Inside a polypropylene cabinet a control box of about 6 kg needs a floor to stand on, 150 times a year.

- The cabinet's side walls are 496.6 apart. Each has a level groove 12.9 high and 2.5 deep, open to this part from 64 to 456 behind the cabinet's front edge.
- The box is 400 wide and 360 deep, centred between the walls and 260 behind the front edge. It has four 4.8 holes at 185 to each side and 165 to front and rear of its middle, for 4.2 thread-forming screws that reach 11 below it.
- A mains cable of 8 diameter comes from the rear wall. It must be held on a 19 x 19 tie base, 155 left of the middle and 525 behind the front edge.
- Room temperature; a leak may drip on it.

Polypropylene sheet, 12.7 thick, fits the grooves with 0.2 to spare and can be welded to the walls. It is routed from one side, with no tooling.

The plate is 501.6 wide, so it enters each groove by its full 2.5, and 380 deep, which leaves 10 in front of and behind the box. Four 3.3 pilot holes go right through for the thread-forming screws.

Resting freely on its side edges, it would sag by about 1.1 mm under 59 N spread over 497 mm. Welded edges reduce that, though polypropylene creeps, so the sag should be watched.

The cable's tie point lies 75 behind the rear edge. A tongue 60 wide and 90 long reaches it, and the rest of the space behind stays open. The tongue's corners and roots have a radius of 15, so no sharp notch stands where the cable pulls.

The model, in CadQuery:

```python
"""Shelf. Its origin lies on the underside, midway between the walls and 260 behind the cabinet's front edge; y runs to the rear.
SHELF_Y and SHELF_TIE count from that front edge."""

import cadquery as cq

SIDES = (-1, 1)
TAPPER_PILOT = 3.3


def corners_of(x, y, about=(0, 0)):
    return [(about[0] + i * x, about[1] + j * y) for i in SIDES for j in SIDES]


SHEET = 12.7
STAND_HALF = 261
STAND_IN = STAND_HALF - SHEET
SHELF_Y = (70, 450)
SHELF_TIE = (-155, 525)
SHELF_TONGUE = 60
DADO = 2.5
HOUSED_W = 2 * (STAND_IN + DADO)
CONTROL_FEET = corners_of(185, 165)


def span(size, middle=0):
    return (middle - size / 2, middle + size / 2)


half, rear, tip = HOUSED_W / 2, (SHELF_Y[1] - SHELF_Y[0]) / 2, SHELF_TIE[1] + 15 - sum(SHELF_Y) / 2
left, right = span(SHELF_TONGUE, SHELF_TIE[0])

result = (
    cq.Workplane("XY")
    .polyline([(-half, -rear), (half, -rear), (half, rear), (right, rear), (right, tip), (left, tip), (left, rear), (-half, rear)])
    .close()
    .extrude(SHEET)
    .edges("|Z")
    .edges(cq.selectors.BoxSelector((left - 1, rear - 1, 0), (right + 1, tip + 1, SHEET)))
    .fillet(15)
    .faces(">Z")
    .workplane(origin=(0, 0, 0))
    .pushPoints(CONTROL_FEET)
    .hole(TAPPER_PILOT)
)
```
